Skin of a powered bay door on a drone's left side; 24 a year.
- Datum: the hinge axis, lengthwise from the front bulkhead's outer face.
- The door turns 180° upward about this axis. Shut, it continues the fuselage: a vertical side 5 mm inboard of the axis, then a 50 mm radius into a belly 168 mm below it. The keel covers the lowest 24° of the radius.
- A fixed pod begins at 616 mm; its side reaches up to 92 mm below the axis. The next door begins at 686 mm.
- Fixed hinge eyes, 13 mm across and 6 mm wide, stand at 138, 298, 458 and 623 mm. The bulkhead's own eye, 16 mm across, reaches from 0 to 5 mm.
- The door's own ribs and clips, 10 mm wide, reach the hinge tube at 25, 178, 338, 488, 606 and 677 mm. They support the skin from inside: the ribs at 25 and 606 mm run down into the radius, the one at 677 mm ends above the pod, and the three clips between reach only 22 mm down from the upper edge.
- A drive pinion of 10 mm radius turns on the axis between 5.5 and 19.5 mm.
- Load: air flow at 25 m/s when shut, rotor wash when open.

The skin swings with every change between hover and cruise, so weight counts. I use 0.6 mm 5052-H32; at this size it weighs about 180 g, and the ribs bonded inside keep its shape, helped by the rolled edge over the 581 mm between the two long ones.

It is a flat laser-cut blank with its lower edge rolled: 120 mm straight, then 65° at 49.4 mm inside radius. That stops 1° short of the keel. The panel is 678.5 mm long. Over the last 69 mm everything lower than 91 mm below the axis is cut away, which leaves 1 mm round the pod.

The upper edge rises 2 mm above the hinge axis, which lies outside the skin, so the hinge parts have to pass through that edge. Notches 9 mm deep clear them: 7.5 mm wide at the fixed eyes and 10.4 mm at the ribs and clips. The one at 677 mm runs out at the door's rear end. At the front the edge is cut 11 mm below the axis as far as 20 mm, to clear the pinion. The edges are broken before painting.

CAD program (build123d, mm):

```python
"""Front left door, drawn shut in the aircraft's coordinates: X to the left, Y aft, Z up.

The hinge axis lies at x = 110, z = 396, and the front bulkhead's outer face at y = -878."""

import math
from build123d import *

HALF = 105
BELLY = 228
CORNER = 50
BAY_FRONT, BAY_REAR = -878, 1000
PANEL = 0.6
DECK = 400
KEEL_ANGLE = 24
BAY_RIBS = (-740, -580, -420, -255, -140, 325, 480, 640, 800, 930)
RIB_WIDTH = 6
POD_FRONT = -262
POD_REAR = 332
POD_SIDE_TOP = 304
HINGE_Z = 396
DOOR_TOP = 398
DOOR_NOTCH = 389
DOOR_SPLIT = -193
DOOR_GAP = 1
DOOR_RIB = 10
DOOR_RIBS = {"front": (BAY_FRONT + 25, POD_FRONT - 10), "rear": (POD_REAR + 10, BAY_REAR - 25)}
SHORT_RIBS = {"front": (DOOR_SPLIT - 8,), "rear": (DOOR_SPLIT + 8,)}
DOOR_CLIPS = {"front": (-700, -540, -390), "rear": (78, 555, 765)}
GEAR_Y = 5.5
Y = Vector(0, 1, 0)
CUT = Mode.SUBTRACT


def sin(a):
    return math.sin(math.radians(a))


def cos(a):
    return math.cos(math.radians(a))


def slab(x, y, z):
    """A box between two values on each axis."""
    x, y, z = sorted(x), sorted(y), sorted(z)
    return Solid.make_box(x[1] - x[0], y[1] - y[0], z[1] - z[0], Plane((x[0], y[0], z[0])))


def both(v):
    return -v, v


ALL = both(2500)


def walk(strip):
    """A bent strip is (start, heading, run, thickness) in XZ; its run holds lengths and (angle, inner radius). Yields each step's place, heading, length and angle along the middle."""
    at, heading, run, t = strip
    for step in run:
        angle, length = (step[0], math.radians(abs(step[0])) * (step[1] + t / 2)) if isinstance(step, tuple) else (0, step)
        yield at, heading, length, angle
        at, heading = advance(at, heading, length, angle), heading + angle


def advance(at, heading, length, angle, part=1, aside=0):
    chord = 2 * length / math.radians(angle) * sin(angle * part / 2) if angle else length * part
    way, now = heading + angle * part / 2, heading + angle * part
    return at[0] + chord * cos(way) - aside * sin(now), at[1] + chord * sin(way) + aside * cos(now)


def bent(strip, y):
    """The section of a bent strip at y."""
    rails = []
    for aside in both(strip[3] / 2):
        spots = [([Vector(x, y, z) for x, z in (advance(*step, part, aside) for part in (0, 0.5, 1))], step[3]) for step in walk(strip)]
        rails.append([Edge.make_three_point_arc(*p) if angle else Edge.make_line(p[0], p[2]) for p, angle in spots])
    a, b = rails
    return Face(Wire([*a, Edge.make_line(a[-1] @ 1, b[-1] @ 1), *b[::-1], Edge.make_line(b[0] @ 0, a[0] @ 0)]))


def side_strip(top, side=1):
    """The section of a door or pod side, from its upper edge down round the corner to the keel."""
    return (side * (HALF - PANEL / 2), top), -90, [top - BELLY - CORNER, (-side * (89 - KEEL_ANGLE), CORNER - PANEL)], PANEL


def door_span(end):
    return (BAY_FRONT + GEAR_Y, DOOR_SPLIT - DOOR_GAP) if end == "front" else (DOOR_SPLIT + DOOR_GAP, BAY_REAR - GEAR_Y)


end = "front"
side = 1

start, stop = door_span(end)
notches = [(y, RIB_WIDTH + 1.5) for y in BAY_RIBS] + [(y, DOOR_RIB + 0.4) for y in DOOR_RIBS[end] + SHORT_RIBS[end] + DOOR_CLIPS[end]]
with BuildPart() as panel:
    extrude(bent(side_strip(DOOR_TOP, side), start), stop - start, Y)
    add(slab(ALL, (POD_FRONT - DOOR_GAP, POD_REAR + DOOR_GAP), (0, POD_SIDE_TOP + DOOR_GAP)), mode=CUT)
    add([slab(ALL, (y - w / 2, y + w / 2), (DOOR_NOTCH, DECK)) for y, w in notches if start < y < stop], mode=CUT)
    add([slab(ALL, (y - 20, y + 20), (HINGE_Z - 11, DECK)) for y in (BAY_FRONT, BAY_REAR)], mode=CUT)  # pinion
    add(slab(ALL, (DOOR_SPLIT - DOOR_GAP - 3, DOOR_SPLIT + DOOR_GAP + 3), (DOOR_NOTCH, DECK)), mode=CUT)

result = panel.part
```
